This latch keeps a drone's fold-down arm up while it is parked; in flight, thrust holds the arm. The datum is the hinge's stop plane, on top of the fixed half: a flat ridge 20 mm wide that runs 62 mm inboard, with M3 screws into it at 41 and 53 mm. On the moving half, two teeth stand 1.8 mm above the ridge's level, 8.5 to 15.5 mm to each side of the middle, with outer faces 4.1 mm outboard that lean by 3 degrees, and inner faces that slope up at 41 degrees as ramps. The arm turns about a pivot 44 mm below the ridge's top, and its weight gives about 5 N m. The latch must engage by itself just before the stop faces meet, in spite of tolerances of ±0.37 mm, and let go when lifted with one finger. It lives in spray and dust; 6,000 a year.

The latch needs a spring, a catch and a finger grip, and one flat moulded leaf can be all three. Acetal springs back well and slides on the teeth without grease.

The leaf is 3 mm thick and 16 wide, screwed down flush at its inner end. Raising its free end by the teeth's 1.8 mm takes about 6 N and bends it to some 11 MPa, so a finger can do it while the arm's weight is off the teeth. Outboard it widens to 50 mm, which covers both teeth and gives a lip to lift.

Two pockets, 2 mm deep, catch the teeth. The arm's 5 N m, at 45 mm from the pivot, pulls with about 110 N along the leaf, its strongest direction. The pocket faces lean by 3 degrees like the teeth, too little for them to slide out. Friction there, at a coefficient of 0.2, adds some 16 N to the lift while the arm hangs on the leaf, so the other hand takes the arm's weight first, and then keeps it from dropping.

The pockets have 0.4 mm of play, just more than the tolerance, so the leaf drops before the faces meet. A parked arm droops by half a degree in return.

CAD program (CadQuery, mm):

```python
"""Holder. A leaf whose pockets catch the moving half's teeth in its own plane. The teeth lift it as the arm rises, and let it snap down just before the stop faces meet. A finger under its lip frees them. Its origin is on top of the fixed half's ridge, in the stop plane, with X outboard."""

from math import radians, tan
import cadquery as cq

CLEAR = {3: 3.4, 4: 4.5, 5: 5.5, 6: 6.6}
HEAD_L = 62
RIDGE_SCREWS = (-53, -41)
HOLDER_T = 3
HOLDER_PLAY = 0.4  # between a tooth and its pocket, with the stop faces shut
TOOTH_X, TOOTH_Y, TOOTH_H, TOOTH_WEDGE = 4.1, (8.5, 15.5), 1.8, 3  # the wedge, in degrees, is well under the angle of friction


def slope(angle):
    return tan(radians(angle))


def holder_pockets():
    x0, x1 = -1, TOOTH_X + HOLDER_PLAY
    y0, y1 = TOOTH_Y[0] - 0.7, TOOTH_Y[1] + 0.7
    depth = TOOTH_H + 0.2
    narrowing = 2 * depth * slope(TOOTH_WEDGE)
    pocket = (
        cq.Workplane("XY", origin=((x0 + x1) / 2, (y0 + y1) / 2, 0))
        .rect(x1 - x0, y1 - y0)
        .workplane(offset=depth)
        .rect(x1 - x0 - narrowing, y1 - y0 - narrowing)
        .loft(ruled=True)
    )
    return [pocket, pocket.mirror("XZ")]


holder = (
    cq.Workplane("XY")
    .polyline([(-HEAD_L + 1, -8), (-9, -8), (-6, -25), (13, -25), (13, 25), (-6, 25), (-9, 8), (-HEAD_L + 1, 8)])
    .close()
    .extrude(HOLDER_T)
    .edges("|Z")
    .fillet(4)
)
for pocket in holder_pockets():
    holder = holder.cut(pocket)
holder = (
    holder.faces(">Z")
    .workplane(origin=(0, 0, HOLDER_T))
    .pushPoints([(x, 0) for x in RIDGE_SCREWS])
    .cskHole(CLEAR[3], 2 * 3.4, 90)
)

result = holder
```
